We need 400,000 propellers a year for a small flying toy, turning clockwise seen from above and giving 0.2 N at 31,000 rpm on about 1 N mm of torque. Each is pushed by hand onto a plain motor shaft, 0.8 mm across, that stands 5 mm above the motor's face, and it must come off again for replacement without a tool. It turns in a ring with a bore of 43.3 mm whose rim is 6.3 mm above that face; round the shaft the motor's bush, 2.2 mm across, stands 0.4 mm high and a lip of 5.2 mm bore 0.7 mm, and the spokes behind lie 1.3 mm below the face out to 13 mm radius, then rise to 3.2 mm above it at 22 mm. Blades will hit curtains, fingers and furniture.

Anything the blades hit should push them aside, so they are polypropylene, which bends without cracking. Two blades span 41 mm and leave a little over 1 mm to the ring.

They are twisted from about 42 degrees at the hub to 19 at the tip, as the air meets the faster tip at a flatter angle. The chord is widest at 12.5 mm radius and narrows outward, where the spokes rise. The section is 0.8 mm thick and thins to 0.2 mm at both edges. At full speed a blade of about 0.08 g pulls with some 10 N, around 3 MPa at its root, so strength isn't the limit.

A round bore of 0.75 mm would be hard to push on by hand. Instead the bore is 0.9 mm with three flats that touch at 0.75 mm and yield a little, gripping over 3.7 mm of the shaft. The hub's foot narrows to 3.4 mm, less than the lip's bore, and stops 0.4 mm above the bush.

The part in build123d (millimetres):

```python
"""Propeller CW. z = 0 lies at the ring's upper rim, 6.3 mm above the motor's face, and z points away from the motor."""

import math
from build123d import *

HUB_D, HUB_TOP, HUB_FOOT, DOME_STEP, NECK_D, NECK_FOOT = 4.9, 1.7, -4.5, 0.2, 3.4, -5.5
PROP_BORE, PROP_GRIP, BORE_TOP = 0.9, 0.75, -1.1  # three flats in the bore grip the shaft
BLADE = (  # radius, leading edge, trailing edge, pitch angle, height of the leading edge
    (1.5, 1.4, -1.6, 42, -1), (5, 2.1, -2.6, 35, -0.8), (9, 2.8, -4.1, 27, -0.6), (12.5, 3.1, -5.1, 22, -0.6),
    (16, 3, -4.3, 20, -0.7), (19, 2.8, -3.1, 19, -0.8), (20, 2.4, -2.5, 19, -0.9), (20.4, 1.4, -1.4, 19, -1.25))
BLADE_T, BLADE_CAMBER = 0.8, 0.03
BLADE_EDGE, BLADE_NOSE, BLADE_TAIL = 0.2, 0.9, 2.2  # both edges' thickness, and the lengths over which the section thins to them


def row_at(rows, s):
    """The row at s, on curves through all rows that never overshoot them."""
    k = max([0] + [i for i in range(len(rows) - 1) if rows[i][0] <= s])
    rate = lambda i, c: (rows[i + 1][c] - rows[i][c]) / (rows[i + 1][0] - rows[i][0])

    def slope(i, c):
        p, q = rate(max(i - 1, 0), c), rate(min(i, len(rows) - 2), c)
        return 2 * p * q / (p + q) if p * q > 0 else 0

    h = rows[k + 1][0] - rows[k][0]
    t = (s - rows[k][0]) / h
    return [(1 + 2 * t) * (1 - t) ** 2 * rows[k][c] + t * (1 - t) ** 2 * h * slope(k, c) + t * t * (3 - 2 * t) * rows[k + 1][c]
            + t * t * (t - 1) * h * slope(k + 1, c) for c in range(1, len(rows[0]))]


def steps(a, b, n):
    return [a + (b - a) * k / n for k in range(n + 1)]


def blade_line(row):
    """Leading edge, middle and trailing edge of a blade's camber line."""
    r, lead, trail, pitch, high = row
    a, b = Vector(r, lead, high), Vector(r, trail, high - (lead - trail) * math.tan(math.radians(pitch)))
    return a, (a + b) / 2 + Vector(0, 0, 2 * BLADE_CAMBER * (b - a).length), b


def blade_rows():
    return [(r, *row_at(BLADE, r)) for r in (*steps(BLADE[0][0], 18, 11), 19.1, 19.9, 20.25, BLADE[-1][0])]


def blade():
    """An aerofoil with a round nose and a tail that thins to the trailing edge."""
    wires = []
    for row in blade_rows():
        camber, stretch = Edge.make_bezier(*blade_line(row)), 1 / math.cos(math.radians(row[3]))
        nose, tail = min(BLADE_NOSE / camber.length, 0.25), 1 - min(BLADE_TAIL / camber.length, 0.4)
        bow = camber @ ((nose + tail) / 2) * 2 - (camber @ nose + camber @ tail) / 2
        spine = (((camber @ 0, BLADE_EDGE), (camber @ (nose / 8), BLADE_T), (camber @ nose, BLADE_T)),
                 ((camber @ nose, BLADE_T), (bow, BLADE_T), (camber @ tail, BLADE_T)),
                 ((camber @ tail, BLADE_T), (camber @ ((2 * tail + 1) / 3), BLADE_T), (camber @ 1, BLADE_EDGE)))
        back, face = ([[p + Vector(0, 0, up * stretch * thick / 2) for p, thick in curve] for curve in spine] for up in (1, -1))
        curves = [*back, (back[-1][-1], face[-1][-1]), *(c[::-1] for c in face[::-1]), (face[0][0], back[0][0])]
        wires.append(Wire([Edge.make_bezier(*c) for c in curves]))
    return Solid.make_loft(wires)


def make_propeller_ccw():
    with BuildPart() as propeller:
        with BuildSketch(Plane.XZ):
            with BuildLine():
                Polyline((HUB_D / 2 - DOME_STEP, HUB_TOP - 2), (HUB_D / 2 - 0.06, HUB_TOP - 2), (HUB_D / 2, HUB_FOOT), (NECK_D / 2, HUB_FOOT), (NECK_D / 2, NECK_FOOT),
                         (PROP_BORE / 2 + 0.3, NECK_FOOT), (PROP_BORE / 2, NECK_FOOT + 0.3),
                         (PROP_BORE / 2, BORE_TOP), (0, BORE_TOP), (0, HUB_TOP - 2), (0.55, HUB_TOP - 2), (0.6, HUB_TOP), (1.3, HUB_TOP))
                RadiusArc((1.3, HUB_TOP), (HUB_D / 2 - DOME_STEP, HUB_TOP - 2), 2.6)
            make_face()
        revolve(axis=Axis.Z)
        with BuildSketch(Plane.XY.offset(BORE_TOP)):
            Circle(PROP_BORE / 2 + 0.2)
            RegularPolygon(PROP_GRIP / 2, 3, major_radius=False, mode=Mode.SUBTRACT)
        extrude(amount=NECK_FOOT + 0.5 - BORE_TOP)
        add([blade().rotate(Axis.Z, a) for a in (0, 180)])
    return propeller.part


with BuildPart() as propeller:
    add(make_propeller_ccw())
    mirror(about=Plane.XZ, mode=Mode.REPLACE)

result = propeller.part
```
